- A permanent pivot pin for a hand lever with a forked end. The same pin must serve two joints, so that none can be mixed up.
- Fork: plastic, 55 mm over its outer faces, with 7.2 mm holes.
- Joint A: a link 23.4 mm wide pulls at the middle with 1.37 kN. The fork's holes run from 11.9 to 27.5 mm on each side of the middle.
- Joint B: a jaw 47.2 mm wide, loaded with 1.27 kN.
- Both loads double at overload.
- The joints must turn freely and never be clamped, and the pin must not come out.
- Room: 7 mm beyond each outer face.
- Splashed with beer and water.
- Four in each tool, 400,000 a year.

Joint A decides the diameter, because the link bends the pin across the fork. With the supports at the middle of the fork's holes, the stress in a 7 mm shank is 685 N × 13.9 mm / 33.7 mm³ = 280 MPa. Soft headed steel yields near 350 MPa, so it holds in use. Overload gives about 560 MPa by the same sum and will leave a slight bow, which needs a test.

At this number a cold-headed rivet in nickel-plated C10C is the natural choice. The steel is soft enough to roll over at assembly.

One end has a domed head, 9.5 mm across and 1.8 mm high. The other has a hollow tail with a 0.9 mm wall, rolled outward into a lip 9.2 mm across. The solid shank is 55.4 mm long, 0.4 mm more than the fork's width. The roll stops on the shank instead of on the plastic, and the joint keeps its end play.

The model, in OpenSCAD:

```openscad
// Handle rivet.

$fn = 96;

END_PLAY = 0.4;
HANDLE_RIVET_D = 7;
HEAD_D = 9.5;
HEAD_H = 1.8;
HEAD_RIM = 0.5;
TAIL_LIP = 1.1;
TAIL_H = 1;
TAIL_WALL = 0.9;
TAIL_DEPTH = 1;
FORK_Y = 27.5;
HANDLE_GRIP = 2 * FORK_Y;
grip = HANDLE_GRIP;
d = HANDLE_RIVET_D;

shank = d / 2;
bore = d / 2 - TAIL_WALL;
end = -grip - END_PLAY;
dome = HEAD_H - HEAD_RIM;
dome_r = (pow(HEAD_D / 2, 2) + pow(dome, 2)) / (2 * dome);
dome_angle = asin(HEAD_D / 2 / dome_r);
arc_steps = 32;

module pin() {
    rotate_extrude()
        polygon(concat(
            // domed head
            [for (i = [0 : arc_steps])
                let (a = dome_angle * i / arc_steps)
                [dome_r * sin(a), HEAD_H - dome_r + dome_r * cos(a)]],
            [[HEAD_D / 2, 0], [shank, 0], [shank, end]],
            // rolled tail
            [for (i = [0 : arc_steps])
                let (a = 180 * i / arc_steps)
                [(shank + TAIL_LIP + bore) / 2 + (shank + TAIL_LIP - bore) / 2 * cos(a),
                 end - TAIL_H * sin(a)]],
            [[0, end + TAIL_DEPTH]]
        ));
}

pin();
```
